Twelve magnets in a small outrunner need a ring behind them that closes their magnetic circuit and holds them against spinning out. With the propeller off it reaches 60,000 rpm.

Heights are from the motor's mounting face. The magnets stand from 2.25 to 5.75 mm, are 2.4 mm wide, weigh 0.041 g each and have their backs on a 12.66 mm circle, to be glued. Their field is about 1 T. An aluminium cap carries the ring: it has a 12.72 mm skirt from 4.95 mm up to a shoulder at 6.8 mm. Soldered leads lie below, up to 1.9 mm, and a sleeve stands beside the rotor from a radius of 7.8 mm.

Air blows past, in dry rooms. Keep the mass low, since it slows every change of speed. 80,000 a year.

The ring must be magnetic, so it is mild steel S235, turned from tube in one chucking so that bore and outside share an axis. It is blackened against rust.

The bore is 12.7 mm: 0.02 mm tight on the cap's skirt and 0.02 mm a side for glue behind the magnets. A 0.15 mm chamfer starts it on the skirt. It runs from the cap's shoulder down to 2.2 mm, just past the magnets and 0.3 mm above the leads.

The outside is 13.6 mm, a 0.45 mm wall. Half a magnet sends 1.2 × 3.5 mm at 1 T through 0.45 × 4.6 mm of steel, about 2 T, so the steel is close to saturation. A thicker wall would carry more flux but put mass at the largest radius; I keep it thin. Spinning adds only about 22 MPa at 60,000 rpm, magnets included.

The model, in build123d:

```python
"""Rotor flux ring. Its lower end is at z = 0, which is 2.2 mm above the motor's mounting face."""

from build123d import *

BELL_D, FLUX_BORE, FLUX_Z = 13.6, 12.7, (2.2, 6.8)
LEAD_IN = 0.15

r, bore, c, high = BELL_D / 2, FLUX_BORE / 2, LEAD_IN, FLUX_Z[1] - FLUX_Z[0]
with BuildPart() as flux:
    with BuildSketch(Plane.XZ):
        Polygon((bore, 0), (r, 0), (r, high), (bore + c, high), (bore, high - c), align=None)
    revolve(axis=Axis.Z)

result = flux.part
```
